Seal the unused injector entry in a plate reader's roof against spills.
- The entry is a 16 mm hole in the middle of a flat recess floor 51.4 mm across.
- A cover presses down from above. Its top is flush with the roof when it is 1 mm over that floor; nothing solid stops it there. It touches only with a rim, 49.4 mm outside and 45.4 inside, and with two 14 mm bosses.
- Two M3 screws pass through, 28 mm apart about the centre.
- The screws go in by hand, so the seal must yield easily. It comes off with the cover when injectors are fitted.
- Occasional water and 70% ethanol; no pressure.
- 800 a year.

There is no pressure to hold, and two small screws supply all the force, so soft foam suits better than solid rubber. It must be closed-cell, such as EPDM: open cells would soak up a spill and let it through to the entry. At 1.5 mm thick it is squeezed by a third when the cover is at 1 mm. Only the foam resists the screws, so they are turned until the cover is flush with the roof, and no further.

The disc is 50 mm across. That reaches just past the cover's 49.4 mm rim, so the whole rim bears on foam, and it still drops into the 51.4 mm recess with 0.7 mm to spare all round.

The middle stays closed, so the foam itself covers the 16 mm entry. The only openings are two 4 mm holes for the M3 screws. Between each hole and the entry's edge 14 − 2 − 8 = 4 mm of foam remains, under the boss that presses it.

A flat outline with two round holes is cut from sheet in one stroke of a steel-rule die, which is cheap at 800 a year. The sheet is bought with adhesive on one face, which bonds the disc to the cover's rim and bosses, so that the two come off together.

CAD program (FreeCAD, mm):

```python
"""Port gasket. Shuts the injector entry against spills until injectors are fitted.

z = 0 is the cover's underside; the foam is drawn unsqueezed, down to -1.5.
"""

import FreeCAD as App
import Part
from FreeCAD import Vector

PORT_D = 52
PORT_PITCH = 28
PORT_GASKET_T = 1.5


def pair(pitch, x=0, y=0):
    return [(x - pitch / 2, y), (x + pitch / 2, y)]


def disc(d, z0, z1):
    return Part.makeCylinder(d / 2, z1 - z0, Vector(0, 0, z0))


gasket = disc(PORT_D - 2, -PORT_GASKET_T, 0)
holes = [Part.makeCylinder(4 / 2, PORT_GASKET_T, Vector(x, y, -PORT_GASKET_T)) for x, y in pair(PORT_PITCH)]
gasket = gasket.cut(holes)

result = gasket
Part.show(result)
```
